- Closes the back of a floating coolant nose: it carries the valve spring and forms the inner wall of an O-ring groove.
- Datum: a shoulder inside the nose, against which it stops. Distances run backward.
- Nose bore 13.6 ±0.009 from 0 to 2.9, edge broken 0.1; then a recess 18.8 wide, open to the flange's face at 4.3.
- The recess holds a 15 × 2 O-ring.
- The flange's face can touch the housing's floor, and the seat must not. The floor has an 11 mm opening, and the nose shifts 1.05 mm over it.
- Spring: 10.7 ±0.1 outside, 0.9 wire, rear end at 3.4; 13 to 23 N backward.
- Coolant: water-glycol at 60 °C, copper in the loop, through at least 44 mm².
- No loose fastener may get into the coolant.
- 50,000 a year.

A press fit holds the seat with no extra piece. The outside is 13.64 ±0.009 in the 13.6 bore, so the interference is 0.022 to 0.058 mm. A short lead, down to 13.4, starts it straight. About 2.3 mm of full diameter grips, against only 23 N of spring.

It is 4.2 long, so its end stays 0.1 inside the flange's face and never touches the floor first. Should the press fit let go, the seat is wider than the 11 mm opening and stays captive above it.

The part that stands in the recess is the O-ring's inner wall, and at 13.64 it clears the 15 mm ring.

Inside, an 11 mm pocket holds the spring on a ledge 0.8 thick. The 9 mm way through the ledge gives 64 mm².

It is turned from 316 bar: press diameter and pocket in one holding, then the other end.

The model, in CadQuery:

```python
"""Spring seat. Z runs forward from its rear end; the nose's shoulder, the brief's datum, is at z = SEAT_L."""

import cadquery as cq

EDGE = 0.2  # edge break
CHAMFER = 0.3  # at the pocket's mouth, to lead the spring in
SEAT_BORE = 13.6
SEAT_OD, SEAT_L, SEAT_T = SEAT_BORE + 0.04, 4.2, 0.8
SEAT_LEAD_D, SEAT_LEAD_L = 13.4, 0.45
POCKET_D, WAY_D = 11, 9  # hold the spring and pass the coolant


def half_section(*corners):
    """Half section of a turned piece, from (diameter, z) corners."""
    return cq.Workplane("XZ").polyline([(d / 2, z) for d, z in corners]).close()


seat = (
    half_section((WAY_D, 0), (SEAT_OD, 0), (SEAT_OD, SEAT_L - SEAT_LEAD_L), (SEAT_LEAD_D, SEAT_L), (POCKET_D, SEAT_L),
                 (POCKET_D, SEAT_T), (WAY_D, SEAT_T))
    .revolve(360, (0, 0, 0), (0, 1, 0))
    .faces("<Z").edges().chamfer(EDGE)
    .faces(">Z").edges(cq.selectors.RadiusNthSelector(0)).chamfer(CHAMFER)
)

result = seat
```
